Job: the upper arm of a desktop robot, from shoulder to elbow, 80 mm between axes. Datum: the shoulder axis and the arm's middle plane.

At the shoulder it turns on a 4 mm pin held in a pillar 9.6 thick, centred. A crank turns on the same pin from 10.3 left outwards. On the right a servo drives the arm through a single-arm horn: 18 long, 1.5 thick, end face 14 right of the middle plane, with a screw hole 13.5 from the axis.

At the elbow one M4 x 30 cap screw, with 20 of thread, carries two parts that turn freely. The forearm is 6.8 thick, centred, and swings 40 to 140 degrees from the arm. A levelling plate, 4.4 thick, lies from 8.7 to 13.1 on the right. It stays level, and arches up to the rear from a hub of 6.3 radius, while the arm swings from 90 degrees forward of upright to 50 back.

The servo can stall at 0.15 N m. 500 arms a year.

I draw a ladder: two rails joined by four rungs, forked at both ends. It is stiff against twisting and leaves the middle open for the pillar and the forearm.

It is printed in PLA on its flat back, so the beads run along the rails. At stall, two rails 3.8 thick and at least 12 deep see 150 / (2 × 3.8 × 12² / 6) = 0.8 MPa, so stiffness and fit set the sizes, not strength.

The lower fork is 10.2 wide, 0.3 clear of the pillar on each side. The horn sinks into a pocket of its own shape, which takes the torque; one screw only keeps it there.

At the elbow, bosses leave the forearm 0.2 a side. A 5 mm slot takes the levelling plate, with a 3 mm prong beyond it. The left cheek is bored 4.05 for the screw's plain shank. The right cheek and the prong have 3.4 pilots, where the thread holds. The screw is driven only until its head touches the left cheek, so tightening its lock nut does not pinch the fork.

The part in build123d (millimetres):

```python
"""Main arm. Its back lies flat at x = MAIN_ROOT_R, so the line between its pivots leans by MAIN_TAPER."""

import math
from build123d import *

PIVOT_PILOT, PIVOT_HOLE = 3.4, 4.05  # a pivot's M4 screw forms its own thread in the piece that holds it, and is fast there; only the drilled eye has play
PILOT = 1.6  # for tapping screws 2.0
SIDE_PLAY = 0.2  # on each side of the eye that turns on a pivot
BOSS_R = 4.4  # the printed bosses that stand beside an eye
EDGE_BREAK = 0.6  # on the front edges of the windows between the rungs
LEAD_IN = 0.4
EAR_T = 2.5
HORN_TOP = 15
HORN_T = 1.5
HORN_HUB = 3.6
HORN_REACH = 18
HORN_SCREW = 13.5
POCKET_PLAY = 0.12
TURRET_Y = 26.5
SERVO_Y = TURRET_Y + EAR_T
HORN_Y = SERVO_Y - HORN_TOP  # floor of the horn pockets
LINK = 80
MAIN_ROOT_R, MAIN_TIP_R = 7, 6
LEG_GAP, FORK_GAP, RAIL_Y = 5.1, 4.4, 8.2
MAIN_RIGHT, MAIN_LEFT = HORN_Y + HORN_T, -10
SLOT_Y, PRONG_Y = (8.4, 13.4), 16.4  # the levelling plate's slot, and the prong beyond it
MAIN_RIGHT_EDGE = [(MAIN_RIGHT, 19), (RAIL_Y, 35), (RAIL_Y, 58), (PRONG_Y, 70)]  # across, along
SLOT_FLOOR, SLOT_RELIEF = [(SLOT_Y[0], 66), (10.4, 66), (SLOT_Y[1], 70)], 3.6  # relieved at the back, for the levelling plate's arch when the arm lies forward
ELBOW_SEAT = 1 - RAIL_Y
MAIN_LEFT_EDGE = [(-RAIL_Y, 20), (MAIN_LEFT, 13)]
RUNGS, RUNG_T = (11, 30, 45, 60), 3.2
FORE_T = 6.8
FORK_BOSS = FORK_GAP - FORE_T / 2 - SIDE_PLAY


def polar(r, angle, about=(0, 0)):
    return about[0] + r * math.cos(math.radians(angle)), about[1] + r * math.sin(math.radians(angle))


def side(y):
    """An upright plane at y, with x to the right and z up."""
    return Plane((0, y, 0), x_dir=(1, 0, 0), z_dir=(0, -1, 0))


RIGHT = (0, 1, 0)
ON = (Align.CENTER, Align.CENTER, Align.MIN)


def outline(*points):
    """A polygon through the points, whichever way round they run."""
    area = sum(a[0] * b[1] - b[0] * a[1] for a, b in zip(points, points[1:] + points[:1]))
    with BuildSketch() as sketch:
        Polygon(*(points if area > 0 else points[::-1]), align=None)
    return sketch.sketch


def lever(a, ra, b, rb):
    """Two eyes and the tangents between them."""
    way = math.degrees(math.atan2(b[1] - a[1], b[0] - a[0]))
    spread = math.degrees(math.acos((ra - rb) / math.dist(a, b)))
    with BuildSketch() as sketch:
        with BuildLine():
            Line(polar(ra, way - spread, a), polar(rb, way - spread, b))
            ThreePointArc(polar(rb, way - spread, b), polar(rb, way, b), polar(rb, way + spread, b))
            Line(polar(rb, way + spread, b), polar(ra, way + spread, a))
            ThreePointArc(polar(ra, way + spread, a), polar(ra, way + 180, a), polar(ra, way - spread, a))
        make_face()
    return sketch.sketch


def facing(pivot, y, way):
    """On a pivot at y, with z pointing right (way 1) or left."""
    return Plane((pivot[0], y, pivot[1]), x_dir=(1, 0, 0), z_dir=(0, way, 0))


def pivot_bore(pivot, d, way, *mouths):
    """A pivot's hole along y. Its screw or pin comes from the right (way 1) or the left, and finds a lead-in at each mouth."""
    with BuildPart() as bore:
        with Locations(facing(pivot, 0, way)):
            Cylinder(d / 2, 2 * SERVO_Y)
        with Locations(*[facing(pivot, y, -way) for y in mouths]):
            Cone(d / 2 + LEAD_IN, d / 2, LEAD_IN, align=ON)
    return bore.part


def fork_bosses(pivot):
    """Inside a fork, on each side of the forearm; their cones lead it in."""
    with BuildPart() as bosses:
        with Locations(*[facing(pivot, way * FORK_GAP, -way) for way in (1, -1)]):
            Cone(BOSS_R + FORK_BOSS, BOSS_R, FORK_BOSS, align=ON)
    return bosses.part


def horn_outline(reach, play=0.0, arms=1):
    with BuildSketch() as sketch:
        with PolarLocations(0, arms):
            add(lever((0, 0), 2.8 + play, (reach - 2, 0), 2 + play))
        Circle(HORN_HUB + play)
    return sketch.sketch


MAIN_TAPER = math.degrees(math.asin((MAIN_ROOT_R - MAIN_TIP_R) / LINK))

elbow, along = polar(LINK, 90 - MAIN_TAPER), 90 - MAIN_TAPER
top, low = LINK + MAIN_TIP_R + 1, -MAIN_ROOT_R - 1
with BuildPart() as arm:
    with BuildSketch(Plane.YZ) as ladder:
        add(outline((MAIN_LEFT, low), (MAIN_RIGHT, low), *MAIN_RIGHT_EDGE, (PRONG_Y, top), (-RAIL_Y, top), *MAIN_LEFT_EDGE))
        fillet(ladder.vertices().filter_by(lambda v: 0 < v.Y < LINK), 6)
        with Locations((0, RUNGS[0])):
            RectangleRounded(2 * LEG_GAP, 30, 1.5, align=(Align.CENTER, Align.MAX), mode=Mode.SUBTRACT)
        for below, above in zip(RUNGS, (*RUNGS[1:], top + 9)):
            with Locations((0, below + RUNG_T)):
                RectangleRounded(2 * FORK_GAP, above - below - RUNG_T, 1.2, align=(Align.CENTER, Align.MIN), mode=Mode.SUBTRACT)
        add(outline((SLOT_Y[0], top), *SLOT_FLOOR, (SLOT_Y[1], top)), mode=Mode.SUBTRACT)
    extrude(amount=MAIN_ROOT_R + 1, both=True)
    with BuildSketch(side(0)):
        add(lever((0, 0), MAIN_ROOT_R, elbow, MAIN_TIP_R))
    extrude(amount=PRONG_Y + 1, both=True, mode=Mode.INTERSECT)
    front = arm.faces().filter_by(lambda f: f.geom_type == GeomType.PLANE and f.normal_at().X < -0.9)[0]
    chamfer([edge for window in front.inner_wires() for edge in window.edges()], EDGE_BREAK)
    with BuildSketch(side(SLOT_Y[0])):
        floor = SLOT_FLOOR[-1][1]
        add(outline((MAIN_ROOT_R - SLOT_RELIEF, floor), (MAIN_ROOT_R, floor), (MAIN_ROOT_R, floor - SLOT_RELIEF)))
    extrude(amount=SLOT_Y[1] - SLOT_Y[0], dir=RIGHT, mode=Mode.SUBTRACT)
    add(fork_bosses(elbow))
    with Locations(facing(elbow, ELBOW_SEAT, -1)):  # seat of the screw's head
        Cylinder(3.7, RAIL_Y, align=ON, mode=Mode.SUBTRACT)
    add(pivot_bore(elbow, PIVOT_PILOT, -1, FORK_GAP - FORK_BOSS, SLOT_Y[1]), mode=Mode.SUBTRACT)
    with Locations(facing(elbow, ELBOW_SEAT, -1)):  # the left cheek takes the screw's plain shank; its thread holds in the other two
        CounterSinkHole(PIVOT_HOLE / 2, PIVOT_HOLE / 2 + LEAD_IN, -ELBOW_SEAT, 90)
    add(pivot_bore((0, 0), PIVOT_HOLE, -1, MAIN_LEFT, LEG_GAP), mode=Mode.SUBTRACT)
    with BuildSketch(side(0)):  # the top rung is bevelled for the forearm's swing
        for way in (1, -1):
            add(outline(*[(elbow[0] + way * x, RUNGS[-1] + RUNG_T + z) for x, z in ((4, 0.5), (7, -2.5), (7, 0.5))]))
    extrude(amount=FORK_GAP - 0.01, both=True, mode=Mode.SUBTRACT)
    with BuildSketch(side(HORN_Y)):
        add(horn_outline(HORN_REACH, POCKET_PLAY), rotation=along)
    extrude(amount=HORN_T, dir=RIGHT, mode=Mode.SUBTRACT)
    with BuildSketch(side(HORN_Y)):
        with Locations(polar(HORN_SCREW, along)):
            Circle(PILOT / 2)
    extrude(amount=6.5, mode=Mode.SUBTRACT)

result = arm.part
```
